- The wall of a power supply where cables connect and all cooling air enters, about 50 m³/h.
- Datum: y from the case's front face, z from the shelf. Room: y 1.21 to 298.79, z 0 to 83.79.
- M3 fixing screws: y 7 and 293 at z 78.6 and z 4.2; y 150, z 78; y 60 and 240, z 7.4.
- A terminal board stands 6.8 mm behind the plate. From y 92 to 134 it ends at z 47, and a clear pane on its front closes the space above, up to z 64. Two output blocks on it pass through the plate, centred at y 175, z 34 and 20. Their bodies are 61.2 x 13 mm and their ears span 79 x 10.5 mm.
- To be reached from outside: five 6.8 mm square trimmers at z 34, y 99.5 to 129.5; two 12 x 5 mm headers at y 125.5, z 24.5 and 18; a lamp at y 101, z 43.5.
- The mains block sits on the outer face. Its 31 x 8 mm spigot enters at y 68, z 42, with M3 threads needed at y 47 and 89.
- Vents must stop a 12 mm test finger.
- 1,000 a year.

A third of this plate is openings, so the question is how to keep it one flat punched sheet. I use 1.21 mm aluminium 5052-H32 on the turret punch, with no folds.

One joined window, made of overlapping rectangles, frees the output blocks, trimmers, headers and lamp. Separate cut-outs would leave thin strips between them. The board 6.8 mm behind and the clear pane on it stop a finger there.

Air comes through 294 round vents of 4 mm, in staggered rows at 5.5 x 4.8 mm. The webs between them are 1.5 mm, wider than the sheet is thick. Their area is 294 x 12.6 = 3,700 mm², so even without the window 50 m³/h passes at under 4 m/s.

The mains spigot gets a 32 x 9 mm opening, 0.5 mm clear all round. Two 4.4 mm holes beside it take clinch nuts for the block. The seven fixing holes are 3.8 mm, 0.4 mm loose all round. The plate's ends and top are 0.3 mm clear of its room, so it can shift 0.3 mm to meet its threads.

The model, in CadQuery:

```python
"""Terminal plate, drawn flat: x is the brief's y, y is the brief's z, and z runs outward from the plate's inner face."""

import cadquery as cq

H = 85
D = 300
T = 1.21  # sheet thickness of this plate and of the cover round it
SKIRT, SEAM = 0.4, 0.3  # walls above the ground; gap between sheets
PLATE_TOP = H - T - SEAM
TAB_W = 7.6
TAB_HOLE = 7
TAB_HIGH, TAB_LOW = 78.6, SKIRT + TAB_W / 2
WALL_TABS = [(-1, TAB_HIGH), (1, TAB_HIGH), (1, TAB_LOW)]  # side, height
LIP_NUT = 7.4  # height of the two screws whose nuts sit in the chassis flange behind
LIP_Y = {-1: [20, D / 2, D - 20], 1: [60, D - 60]}  # screws on each side
LOOSE = 3.8
CLINCH_M3 = 4.4
POLE = 10
EAR_OUT = 6
INLET, INLET_WINDOW = (68, 42), (32, 9)
INLET_EARS = [(INLET[0] + s * (1.5 * POLE + EAR_OUT), INLET[1]) for s in (-1, 1)]
WINDOW = [(132, 14, 145, 49), (181.5, 34, 190.5, 45.5), (205, 36, 219, 49), (148, 11, 181.5, 22), (190.5, 11, 219, 22),
          (96, 14, 136, 50.5), (143, 13, 219, 41.5)]  # overlapping rectangles, by their corners
VENT, VENT_PITCH = 4, (5.5, 4.8)
VENT_FIELDS = [(169.5, 53.3, 21, 1), (18.25, 58.1, 48, 4), (24, 15, 12, 4), (225, 15, 11, 3)]  # y, z, columns, rows


def span(x0, y0, x1, y1):
    """Corners of a rectangle, anticlockwise."""
    (x0, x1), (y0, y1) = sorted((x0, x1)), sorted((y0, y1))
    return [(x0, y0), (x1, y0), (x1, y1), (x0, y1)]


def plate_screws(side):
    """Where an end plate is screwed to cover and chassis."""
    return ([(y, z) for s, z in WALL_TABS if s == side for y in (TAB_HOLE, D - TAB_HOLE)] + [(D / 2, H - TAB_HOLE)],
            [(y, LIP_NUT) for y in LIP_Y[side]])


PLATE = span(T + SEAM, SKIRT, D - T - SEAM, PLATE_TOP)

vents = [(y + VENT_PITCH[0] * (i + j % 2 / 2), z + VENT_PITCH[1] * j)
         for y, z, columns, rows in VENT_FIELDS for i in range(columns) for j in range(rows)]

plate = cq.Workplane("XY").polyline(PLATE).close().pushPoints([INLET]).rect(*INLET_WINDOW)
for places, d in ((sum(plate_screws(1), []), LOOSE), (INLET_EARS, CLINCH_M3), (vents, VENT)):
    plate = plate.pushPoints(places).circle(d / 2)
plate = plate.extrude(T)

for corners in WINDOW:
    plate = plate.cut(cq.Workplane("XY").polyline(span(*corners)).close().extrude(T))

result = plate
```
